We need a spacer that holds a field instrument off its stand. Each instrument has four, so 120 a year.

Datum: the middle of the spacer's lower face. Below it is the flat top of an aluminium leg, 20 mm wide, with a 6 mm slot, 6.8 mm over its rounded edges, running along its middle, right under the spacer. Above it is the flat underside of a nylon housing, which over the two front spacers starts to curve up 4.3 mm ahead of the axis. That underside must sit 9 mm over the leg, so that the battery compartment can drop clear of the stand. An M4 screw comes up the spacer's axis into a threaded insert in the housing.

Besides the screw's clamping, a jerk at the handle can press one spacer with 35 N. It lives outdoors, in dew, mud and sun.

The height is given, so the question is how to bridge the slot. A diameter of 14 mm does it and stays 3 mm inside each edge of the leg. After the 0.5 mm chamfers the face is 13 mm across, and 3.1 mm of it bears on either side of the slot. That leaves about 48 mm² in contact, so 35 N adds only 0.7 MPa to the clamping. The upper face bears on about twice that area, even at the front, where the housing curves away from its edge.

Acetal doesn't rust, takes up little water and is softer than the aluminium under it. The rod must be black, since sun makes natural acetal chalk and crack. It is turned from rod and parted off at 9 mm. A plain 4.5 mm hole clears the M4 screw. Both outer edges have the same chamfer, so the foot can go in either way up.

CAD program (CadQuery, mm):

```python
"""Foot."""

import cadquery as cq

FOOT_D = 14
FOOT_HEIGHT = 9
CLEAR = {2: 2.2, 2.5: 2.8, 3: 3.4, 4: 4.5, 5: 5.5}

result = (
    cq.Workplane("XY")
    .circle(FOOT_D / 2)
    .extrude(FOOT_HEIGHT)
    .edges("%CIRCLE")
    .chamfer(0.5)
    .cut(cq.Workplane("XY").circle(CLEAR[4] / 2).extrude(FOOT_HEIGHT))
)
```
